A 20 L polyethylene spray tank is lowered 360 mm into a drone's frame by hand. This part, fixed to the right-hand rail, steers it home and then keeps it from shifting.

The rail's face is flat, upright and 45 mm high. Take the middle of that face as the datum. Seen from the tank, M3 threads are ready at 21 mm to the left and 17 mm down, and at 21 mm to the right and 17 mm up. The tank has an upright groove facing the rail, centred on the datum: 36 mm wide at its mouth, 11 mm from the rail, with flanks sloping 15° to a floor 31 mm from the rail. The groove runs out at the tank's bottom, so the tank arrives from above, perhaps a little crooked.

On a slope a brimful tank leans on the part with about 70 N. Sun, spray and washing water reach it. Make 1,500 a year.

The tank is polyethylene and slides past at every refill, so I want a smooth, tough plastic: PA6, moulded in one piece. It must be a black grade, stabilised against sunlight, which turns plain PA6 brittle.

A 56 × 44 × 3 mm back takes both screws. A ridge reaches 29 mm from the rail, which leaves 2 mm to the groove's floor. The ridge is about 25 mm wide at its root and 21 mm at its tip. Near the tip it has about 2.5 mm on each side, so a crooked tank doesn't jam.

The ridge's top is a ramp, 40° from level, which pushes the tank into line as it sinks. Below the ramp a face about 17 mm high bears the 70 N at roughly 0.2 MPa.

The ridge is hollow from behind with 2.5 mm walls. A solid block would sink and cool slowly. With its taper and open back, the part leaves a simple two-part mould.

CAD program (CadQuery, mm):

```python
"""Tank guide."""

import math
import cadquery as cq

RAIL_W = 25
RAIL_Y = 138.5
M3_CLEAR = 3.4
GUIDE_L, GUIDE_H, GUIDE_T, GUIDE_HOLES, GUIDE_RIDGE, GUIDE_PLAY = 56, 44, 3, [(-21, -17), (21, 17)], 26, 2
BELLY_Y = 115
RIGHT_GROOVE = (20, 15)  # depth and flank angle: turned round, the tank stops on the right guide as it enters


def tan(degrees):
    return math.tan(math.radians(degrees))


RIGHT_FLOOR = RAIL_Y - RAIL_W / 2 - BELLY_Y + RIGHT_GROOVE[0]  # from the rails


def guide_back():
    plate = cq.Sketch().rect(GUIDE_L, GUIDE_H).vertices().fillet(5)
    return (
        cq.Workplane("XY")
        .placeSketch(plate)
        .extrude(GUIDE_T, taper=2)
        .pushPoints(GUIDE_HOLES)
        .circle(M3_CLEAR / 2)
        .cutBlind(GUIDE_T)
    )


def guide_ridge(wall):
    """With a wall, the room inside it."""
    half, top, reach = GUIDE_RIDGE / 2, GUIDE_H / 2 - 1, RIGHT_FLOOR - GUIDE_PLAY
    side = [(-top, -5), (top + 5 * tan(40), -5), (top - reach * tan(40), reach), (reach * tan(2) - top, reach)]
    plan = [(-half, -5), (half, -5), (half - reach * tan(5), reach + 1), (reach * tan(5) - half, reach + 1)]
    side = cq.Workplane("YZ").polyline(side).close()
    plan = cq.Workplane("XZ").polyline(plan).close()
    if wall:
        side, plan = side.offset2D(-wall), plan.offset2D(-wall)
    above = cq.Workplane("XY").box(2 * GUIDE_L, 2 * GUIDE_H, 2 * reach, centered=(True, True, False))
    return (
        side.extrude(GUIDE_RIDGE, both=True)
        .intersect(plan.extrude(GUIDE_H, both=True))
        .edges("not #Z")
        .fillet(3.5 - wall)
        .intersect(above)
    )


def make_tank_guide():
    """Its back lies on the right rail; the ridge has a ramp that leads the tank in. The origin is the middle of the rail's face, Y points up and Z toward the tank."""
    return guide_back().union(guide_ridge(0)).cut(guide_ridge(2.5))


result = make_tank_guide()
```
